Operators tighten a small clamp on a milling spindle with their fingers. The steel screw exists; its grip is missing.

- The screw has an 8 mm stem and a knurled head, 20 mm across and 20 mm long. Datum: the head's face on the stem side, with the stem pointing down.
- The grip must pass about 1 Nm to the head and stay on for good.
- A fixed plate lies 7 mm below the datum when the clamp is tight. Two screw heads, 7 mm across, stand on it 24 mm to either side of the axis and reach up to 3 mm below the datum.
- The grip turns freely between these heads.
- Oil, fine chips, bare hands.
- Quantity: 10 a year.

Two screw heads leave a circle of 20.5 mm radius. A 36 mm knob clears them by 2.5 mm and needs only 1/0.018 = 56 N at the rim for 1 Nm.

I turn it from acetal rod: it resists oil, needs no coating, and stretches enough for a press fit. The bore is 19.9 mm for the 20 mm head, a strain of 0.5 %, and the knurl bites into it to carry the torque.

A 5 mm web with a 9 mm hole closes the lower end. The head lands on it, so the knob can't be pushed on too far, and the web's underside stays 2 mm above the fixed plate. The body is 23 mm high, which leaves the last 2 mm of the steel head showing. The underside tapers from 36 to 30 mm, and the top narrows to 26 mm with a rounded shoulder for the fingers.

CAD program (CadQuery, mm):

```python
"""Clamp knob. Z = 0 is the web's underside, 5 mm below the datum; the stem points down."""

import cadquery as cq


def turned(profile):
    """A body about Z through (diameter, z)."""
    return (
        cq.Workplane("XZ")
        .polyline([(d / 2, z) for d, z in profile])
        .close()
        .revolve(360, (0, 0, 0), (0, 1, 0))
    )


knob = turned([(9, 0), (30, 0), (36, 4), (36, 14), (26, 23), (19.9, 23), (19.9, 5), (9, 5)])
knob = knob.edges(cq.selectors.RadiusNthSelector(-1)).edges(">Z").fillet(4)

result = knob
```
